In a small robot, an upright with a guide rail is screwed to a bearing block, and the rail must end up parallel to a separate spline shaft at the right distance. Machining scatter makes the gap between upright and block anything from 0.3 to 0.7 mm; this part fills it. The block's face is 32 mm wide and 43 mm high, and three M4 screws cross the gap on its centreline, 11, 24 and 37 mm above the foot. The upright may be moved sideways a little before they are tightened. 300 robots are built a year.

The fitter measures the gap and picks a thickness, so the part has to be flat, cheap and available in steps. Stainless strip comes rolled to close thickness and doesn't rust in the joint. I laser-cut it; the nominal piece is 0.5 mm thick, and the same outline is cut from strip between 0.3 and 0.7 mm.

It is 43 mm high, like the block, so the whole height of the joint is supported and the upright can't tip over an edge. At 30 mm wide it stays 1 mm inside the block on each side.

The three holes are 5.5 mm for M4 screws. With 0.75 mm of play all round, the shim never hinders the sideways setting of the upright. The corners are rounded by 1 mm.

The model, in build123d:

```python
"""Upright shim, drawn lying flat: x is the height above the block's foot, y = 0 the centreline of the screws, z the thickness."""

from build123d import *

CLEAR = {2: 2.4, 2.5: 2.9, 3: 3.4, 4: 4.5, 5: 5.5, 6: 6.6}
BLOCK_H = 43
UPRIGHT_SCREWS = (11, 24, 37)
SHIM_T, SHIM_W, SHIM_H = 0.5, 30, BLOCK_H  # picked from 0.3 to 0.7 so that the rail stands at the right distance from the spline shaft


def rounded(length, width, radius, x=0.0, y=0.0):
    with BuildSketch() as outline:
        with Locations((x, y)):
            RectangleRounded(length, width, radius)
    return outline.sketch


def shim_outline():
    with BuildSketch() as outline:
        add(rounded(SHIM_H, SHIM_W, 1, SHIM_H / 2))
        with Locations(*[(h, 0) for h in UPRIGHT_SCREWS]):
            Circle(CLEAR[5] / 2, mode=Mode.SUBTRACT)
    return outline.sketch


with BuildPart() as shim:
    extrude(shim_outline(), SHIM_T)

result = shim.part
```
